This fitting joins a sloping tail panel to the port boom. Measure forward from the boom's rear end and up from its top.

Boom: 25 mm wide, 40 deep. In its top are holes for M4 screws from inside at 27 and 127, a 6 mm locating hole at 62, and a connector at 94, which stands 5.8 mm above the top, 12 mm across, on a flange 20 mm across and 1.2 mm high. Its plug, which your part holds, has a body 10 mm across.

Panel: NACA 0013, 140 mm chord, leading edge at 147, rising inboard at 45°. Its midline crosses the boom's centreline 5 mm up; the panel ends 45 mm up the slope from there. A 10 mm spar tube at 126 sticks out 24 mm. The servo lead for the plug comes out of a window in the panel's end, 38 x 7 mm, centred at 94. A 3 mm hinge pin at 50 runs 5 mm past the crossing and must draw out downward once the tail is off.

The plug must mate blind and undamaged. Foot load is about 50 N either way. Outdoors, 30 a year.

The fitting has to turn an aerofoil at 45° into a flat saddle and hide wires on the way. That is one printed PA12 piece, or several made any other way.

Below, it straddles the boom: a channel 25.2 mm wide with sides reaching 10 mm down, flared by 1.4 mm at the mouth. A pointed peg, 5.8 mm across and 13 mm long, reaches lower than those sides. So the peg finds its hole first, the sides square the part up, and only then does the plug meet its connector. Two blind holes take heat-set M4 inserts.

Above, a hollow stub continues the panel's section with 1.2 mm walls. A ribbed boss takes the spar tube in a 10.2 mm bore, 24.5 mm deep, and a window lets the servo lead through. The hinge pin's bore runs right out at the bottom: the boom closes it in service, and the pin slides out when the tail is lifted off.

The part in FreeCAD (millimetres):

```python
"""Port tail socket, where it sits in the aircraft: x runs outboard to port, y aft, z up.

The boom's rear end is y = 1862, its top z = 245 and its centreline x = 430.
"""

import math
import FreeCAD as App
import Part
from FreeCAD import Vector

BOND = 0.15  # glue line
SEAM = 0.15  # half the gap between two shells
PLAY = 0.2  # slots and printed seats
INSERT_DEPTH, EDGE = 8, 0.5  # EDGE: chamfers and lead-ins
GROMMET = (14, 20, 1.2)
SKIN = 0.5
SHELL = 1.2
HINGE_D = 3
BOOM_X = 430
BOOM_TOP = 245
BOOM = (25, 40)
BOOM_Y = (-32, 1862)
TAIL_Y = 1715
TAIL_CHORD = 140
TAIL_THICKNESS = 0.13
TAIL_SLOPE = 45
TAIL_FOOT_Z = 250
PANEL_MID, PANEL_HALF = 300, 255  # from the boom's centreline up to the panel's middle; half the panel's length
TAIL_SPAR_Y = 1736
TAIL_SPAR_D = 10
TAIL_SPAR_SEAT = 24
TAIL_WAY_Y = 1768
TAIL_HINGE = (1812, 0)
HINGE_SEAT = 10
TAIL_WINDOW = (38, 7)
TAIL_PLUG = (10, 8, 6)
SOCKET_Y, SOCKET_WIDTH, SOCKET_Z, SOCKET_SCREW_Y = (1708, BOOM_Y[1]), 30, (235, 255), (1735, 1835)
SOCKET_FLARE, TAIL_PEG_Y, TAIL_PEG = (1.4, 4), 1800, (6, 13, 5)  # peg: diameter, length, point; they meet the boom before the plugs do
X = Vector(1, 0, 0)
Z = Vector(0, 0, 1)
FAR = 2500


def around(middle, size):
    return middle - size / 2, middle + size / 2


def block(xs, ys, zs):
    return Part.makeBox(xs[1] - xs[0], ys[1] - ys[0], zs[1] - zs[0], Vector(xs[0], ys[0], zs[0]))


def rounded_block(xs, ys, zs, way, radius):
    """A block with its edges along way rounded."""
    box = block(xs, ys, zs)
    edges = [e for e in box.Edges if abs(e.tangentAt(e.FirstParameter).dot(way)) > 0.99]
    return box.makeFillet(radius, edges)


def rod(start, way, length, d):
    return Part.makeCylinder(d / 2, length, start, way)


def seat(start, way, depth, d):
    """A hole with a lead-in."""
    lead_in = Part.makeCone(d / 2 + EDGE, d / 2 - EDGE, 2 * EDGE, start, way)
    return rod(start, way, depth, d).fuse(lead_in)


def steps(first, last, count):
    return [first + (last - first) * k / count for k in range(count + 1)]


def foil_point(u, side, inset=0.0):
    """(y, z) at the share u of the chord on a NACA four-digit section with a blunt trailing edge."""

    def rise(u):
        half = 5 * TAIL_THICKNESS * (0.2969 * u ** 0.5 - 0.126 * u - 0.3516 * u ** 2 + 0.2843 * u ** 3 - 0.1036 * u ** 4)
        return TAIL_CHORD * half + (SKIN + SEAM) * u

    slope = math.atan2(rise(u + 1e-6) - rise(u), 1e-6 * TAIL_CHORD) if u else math.pi / 2
    return TAIL_Y + u * TAIL_CHORD + inset * math.sin(slope), side * (rise(u) - inset * math.cos(slope))


def foil_side(side, inset=0.0, end=1.0):
    return [foil_point(end * (1 - math.cos(a)), side, inset) for a in steps(0, math.pi / 2, 18)]


def foil_loop(inset=0.0, end=1.0):
    """From the trailing edge over the top, round the nose and back underneath."""
    return foil_side(1, inset, end)[::-1] + foil_side(-1, inset, end)[1:]


def height(y, side, inset=0.0):
    u = (y - TAIL_Y) / TAIL_CHORD
    return foil_point(u + (y - foil_point(u, side, inset)[0]) / TAIL_CHORD, side, inset)[1]


def outline(x, loop):
    """A closed wire at x: a spline through the points and a straight trailing edge."""
    points = [Vector(x, y, z) for y, z in loop]
    curve = Part.BSplineCurve()
    curve.interpolate(Points=points, Parameters=[float(k) for k in range(len(points))])
    return Part.Wire([curve.toShape(), Part.LineSegment(points[-1], points[0]).toShape()])


def foil_solid(xs, inset=0.0, end=1.0):
    return Part.makeLoft([outline(x, foil_loop(inset, end)) for x in xs], True, True)


def panel_place():
    """A tail panel's own frame: x along it, z out of its upper face, the origin at mid-span."""
    slope = math.radians(TAIL_SLOPE)
    return App.Placement(Vector(BOOM_X - PANEL_MID * math.cos(slope), 0, TAIL_FOOT_Z + PANEL_MID * math.sin(slope)),
                         App.Rotation(Vector(0, 1, 0), TAIL_SLOPE))


def tail_stub(length):
    """The hollow end of a tail fitting, in the panel's frame: it takes the spar and the hinge pin."""
    start = PANEL_HALF + 2 * SEAM
    spar = Vector(start, TAIL_SPAR_Y, 0)
    hinge = Vector(start, *TAIL_HINGE)
    stub = foil_solid((start, start + length))
    stub = stub.cut(foil_solid((start + 2, start + length + 1), SHELL, 0.95))
    stub = stub.fuse(rod(spar, X, TAIL_SPAR_SEAT + 3, TAIL_SPAR_D + 4.5))
    stub = stub.fuse(block((start, start + TAIL_SPAR_SEAT + 3), around(TAIL_SPAR_Y, 2), around(0, 2 * height(TAIL_SPAR_Y, 1, 0.6))))
    stub = stub.fuse(rod(hinge, X, HINGE_SEAT + 3, 8)).removeSplitter()
    stub = stub.cut(seat(spar, X, TAIL_SPAR_SEAT + 0.5, TAIL_SPAR_D + PLAY))
    stub = stub.cut(seat(hinge, X, HINGE_SEAT + 0.5, HINGE_D + PLAY))
    window = rounded_block((start, start + 2.5), around(TAIL_WAY_Y, TAIL_WINDOW[0]), around(0, TAIL_WINDOW[1]), X, 3)
    return stub.cut(window)


def make_port_tail_socket():
    panel = panel_place()
    socket = tail_stub(PANEL_MID - PANEL_HALF + 12).transformed(panel.toMatrix())
    socket = socket.cut(block((0, FAR), (0, FAR), (0, SOCKET_Z[1] - 3)))
    socket = socket.cut(block((BOOM_X + SOCKET_WIDTH / 2 - 0.5, FAR), (0, FAR), (0, FAR)))

    left, right = around(BOOM_X, SOCKET_WIDTH)
    (a, b), (flare, high) = around(BOOM_X, BOOM[0] + PLAY), SOCKET_FLARE
    low, top = SOCKET_Z
    profile = [(left, low), (a - flare, low), (a, low + high), (a, BOOM_TOP),
               (b, BOOM_TOP), (b, low + high), (b + flare, low), (right, low),
               (right, top + 1), (right - 4, top), (left - 12, top),
               (left - 10, top - 4), (left, BOOM_TOP + 1), (left, low)]
    saddle = Part.Face(Part.makePolygon([Vector(x, SOCKET_Y[0], z) for x, z in profile]))
    socket = socket.fuse(saddle.extrude(Vector(0, SOCKET_Y[1] - SOCKET_Y[0], 0))).removeSplitter()

    # lightening pockets; the connector stands in the second from the front
    edges = SOCKET_Y[0] - 2, SOCKET_SCREW_Y[0], TAIL_PEG_Y, SOCKET_SCREW_Y[1], SOCKET_Y[1] + 2
    for a, b in zip(edges, edges[1:]):
        socket = socket.cut(rounded_block(around(BOOM_X, GROMMET[1] + 0.6), (a + 7, b - 7), (BOOM_TOP, SOCKET_Z[1] - 2), Z, 4))
    socket = socket.cut(rod(Vector(BOOM_X, TAIL_WAY_Y, BOOM_TOP), Z, SOCKET_Z[1] - BOOM_TOP + 0.5, TAIL_PLUG[0] + 2 * BOND))

    for start, length, d in ((PANEL_HALF, HINGE_SEAT + 5, HINGE_D + PLAY), (PANEL_HALF + HINGE_SEAT + 5, 60, HINGE_D + 1)):  # the pin's way
        socket = socket.cut(rod(panel.multVec(Vector(start, *TAIL_HINGE)), panel.Rotation.multVec(X), length, d))
    for y in SOCKET_SCREW_Y:
        socket = socket.cut(seat(Vector(BOOM_X, y, BOOM_TOP), Z, INSERT_DEPTH + 0.5, 5))

    d, length, point = TAIL_PEG
    peg = rod(Vector(BOOM_X, TAIL_PEG_Y, BOOM_TOP), -Z, length - point, d - PLAY)
    tip = Part.makeCone((d - PLAY) / 2, 0.6, point, Vector(BOOM_X, TAIL_PEG_Y, BOOM_TOP - length + point), -Z)
    return socket.fuse(peg).fuse(tip).removeSplitter()


result = make_port_tail_socket()
Part.show(result)
```
